Under a drone's belly hangs a camera unit on soft dampers. This plate is the fixed side that the dampers are screwed to. One per aircraft, 100 a year.

Datum: the camera's vertical axis. Above the plate sits a drum, 98 mm outside, and four M3 screws pass up through plate and drum at (±25, ±25). Below it are four dampers, 18 mm across, at (±60, 0) and (0, ±36). Each is held by an M3 screw from below, and nobody can hold a nut over the inner two once the drum is on. Two 3 mm leads come down near the axis and must stay free to move.

The unit needs an earth point for an M2.5 screw that can be reached from outside the drum. The hung mass is 1.2 kg; a 10 g vertical shock makes it 120 N. Spray reaches the plate.

Everything lies in one plane, so this is a flat plate, laser-cut from 2.28 mm 6061-T6 and left bare.

A disc of 104 mm covers the drum's rim with 3 mm to spare. The two outer dampers lie beyond it, so 28 mm wide ears reach out to 73 mm and join the disc with 10 mm fillets. In the shock each damper pulls down with about 30 N. The drum lies above and can't hold the plate against that, so an outer damper's lever runs back to the screws at x = ±25: 35 mm, or 1050 N mm. Some 70 mm of plate is left across that line beside the holes, which makes about 17 MPa; 6061-T6 yields at 240 MPa.

The damper screws go into clinch nuts pressed into 4.2 mm holes, since the drum hides the inner two from above. A 52 mm hole in the middle keeps the leads from rubbing and saves weight, and still leaves over 7 mm beside the nearest screw holes. The earth thread sits on a small lobe at (-7, -52), where the screw's head clears the drum. The bare metal there gives it good contact.

The part in build123d (millimetres):

```python
"""Damper plate."""

import math
from build123d import *

GIMBAL_POSTS = [(x, y) for x in (-25, 25) for y in (-25, 25)]
DRUM_D = 98
DAMPER_R = 60
DAMPER_TOP_T = 2.28
DAMPER_TIP = 73
INNER_DAMPER_R = 36
EARTH_SCREW = (-7, -52)
CLEAR = {2: 2.4, 2.5: 2.9, 3: 3.4, 4: 4.5, 5: 5.5}
CLINCH_HOLE = 4.2


def polar(r, angle):
    return r * math.cos(math.radians(angle)), r * math.sin(math.radians(angle))


def circle_of(r, count, start=0):
    return [polar(r, start + k * 360 / count) for k in range(count)]


DAMPERS = circle_of(DAMPER_R, 2) + circle_of(INNER_DAMPER_R, 2, 90)

with BuildPart() as plate:
    with BuildSketch() as outline:
        Circle(DRUM_D / 2 + 3)
        SlotOverall(2 * DAMPER_TIP, 28)
        fillet([v for v in outline.vertices() if abs(math.hypot(v.X, v.Y) - DRUM_D / 2 - 3) < 0.1], 10)
        with Locations(EARTH_SCREW):
            Circle(4)
            Circle(2.5 / 2, mode=Mode.SUBTRACT)
        Circle(26, mode=Mode.SUBTRACT)
        with Locations(*GIMBAL_POSTS):
            Circle(CLEAR[3] / 2, mode=Mode.SUBTRACT)
        with Locations(*DAMPERS):
            Circle(CLINCH_HOLE / 2, mode=Mode.SUBTRACT)
    extrude(amount=DAMPER_TOP_T)

result = plate.part
```
